- 100 a year.
- The fixed post round which a robot's camera head pans without end.
- Datum: the turntable's upper face, z up.
- Base, which holds it: 25 mm bore with a 6 mm keyway, from z -55 to -36. Below, a 56 mm hole leaves free room.
- Two bearings 25 × 47 × 12 at z -36 to -24 and -14 to -2. The lower one's inner ring stands on the base.
- A bronze worm wheel: bore 24.99 mm with a 6 mm keyway, z -2 to 23. It must not turn or lift.
- Cables of 4 and 5 mm rise through the middle to a slip ring, whose soft 12.5 mm sleeve plugs into the top.
- A plate lies at z 35.
- Loads: 6 N m of torque at the wheel; 25 N m of bending at the base's top.
- Damp air, -20 to +40 °C.

Everything on this axis threads onto one post, so I turn it from stainless 303, which cuts well and needs no coating on ground seats. It is 99 mm long and ends at z 33, below the plate.

A 12 mm bore passes both cables side by side and grips the slip ring's sleeve. Bending at the base's top gives 25 N m / 1,450 mm³ = 17 MPa, which leaves ample reserve for the keyseat close by.

A 29 mm collar between the bearings sets their distance. An M25 × 1.5 thread at the foot takes a shaft nut under the base, which pulls collar, lower bearing and base together. The wheel sits on the upper bearing, and a circlip groove at z 23 keeps it down.

Both seats are ground to 25.006 mm, a light press for bearings and wheel. Two keyseats, 20 and 14 mm long and 3.5 mm deep, carry the torque and leave 3 mm of wall to the bore. The wheel's key sees 480 N on 35 mm², only 14 MPa.

The model, in FreeCAD:

```python
"""Spindle. The fixed hollow post of the pan axis"""

import math
import FreeCAD as App
import Part
from FreeCAD import Vector

BORE = 25
WIDE = 12
SEAT = BORE + 0.006
COLLAR = 29
KEY_W = 6
KEY_SINK = 3.5
BASE_Z = 511
TABLE_Z = 566
PAN_RACES = (-36, -14)  # from the turntable's face
WHEEL_FACE = 10
WORM_W = 18
WHEEL_W = (PAN_RACES[1] + WIDE, WORM_W + WHEEL_FACE / 2)
POST_H = 35
CABLE_BORE = 12


def broken(points):
    """An outline whose corners (r, z, c) are chamfered by c."""
    out = []
    for before, here, after in zip(points[-1:] + points[:-1], points, points[1:] + points[:1]):
        if len(here) == 2:
            out.append(here)
            continue
        for other in (before, after):
            part = here[2] / math.dist(here[:2], other[:2])
            out.append((here[0] + (other[0] - here[0]) * part, here[1] + (other[1] - here[1]) * part))
    return out


def turned(section):
    """Revolves a half section (r, z) about z."""
    points = [Vector(r, 0, z) for r, z in broken(section)]
    half = Part.Face(Part.makePolygon(points + points[:1]))
    return half.revolve(Vector(0, 0, 0), Vector(0, 0, 1), 360)


def keyseat(middle, length, d, sink=KEY_SINK):
    """The cutter for a keyseat on the +x side of a shaft along z."""
    x, r = d / 2 - sink, KEY_W / 2
    low, high = middle - length / 2, middle + length / 2
    a, b = Vector(x, -r, low + r), Vector(x, r, low + r)
    c, e = Vector(x, r, high - r), Vector(x, -r, high - r)
    seat = Part.Wire([
        Part.Arc(a, Vector(x, 0, low), b).toShape(),
        Part.LineSegment(b, c).toShape(),
        Part.Arc(c, Vector(x, 0, high), e).toShape(),
        Part.LineSegment(e, a).toShape(),
    ])
    return Part.Face(seat).extrude(Vector(2 * sink, 0, 0))


SPINDLE_FOOT, SPINDLE_TOP = BASE_Z - TABLE_Z, POST_H - 2
SPINDLE_THREAD, SPINDLE_RELIEF = (SPINDLE_FOOT - 11, SPINDLE_FOOT - 1), 11.3  # M25 x 1.5
SNAP_D, SNAP_W = 23.9, 1.5  # groove for a shaft circlip DIN 471 25 x 1.2
SPINDLE_SECTION = [(CABLE_BORE / 2, SPINDLE_THREAD[0], 0.3), (BORE / 2, SPINDLE_THREAD[0], 1), (BORE / 2, SPINDLE_THREAD[1]), (SPINDLE_RELIEF, SPINDLE_THREAD[1]), (SPINDLE_RELIEF, SPINDLE_FOOT + 2), (SEAT / 2, SPINDLE_FOOT + 2), (SEAT / 2, PAN_RACES[0] + WIDE),
                   (COLLAR / 2, PAN_RACES[0] + WIDE), (COLLAR / 2, PAN_RACES[1]), (SEAT / 2, PAN_RACES[1]), (SEAT / 2, WHEEL_W[1]), (SNAP_D / 2, WHEEL_W[1]), (SNAP_D / 2, WHEEL_W[1] + SNAP_W), (SEAT / 2, WHEEL_W[1] + SNAP_W),
                   (SEAT / 2, SPINDLE_TOP, 1), (CABLE_BORE / 2, SPINDLE_TOP, 0.3)]
WHEEL_KEY, BASE_KEY = sum(WHEEL_W) / 2, SPINDLE_FOOT + 11

spindle = turned(SPINDLE_SECTION)
spindle = spindle.cut(keyseat(WHEEL_KEY, 20, BORE))
spindle = spindle.cut(keyseat(BASE_KEY, 14, BORE))

result = spindle
Part.show(result)
```
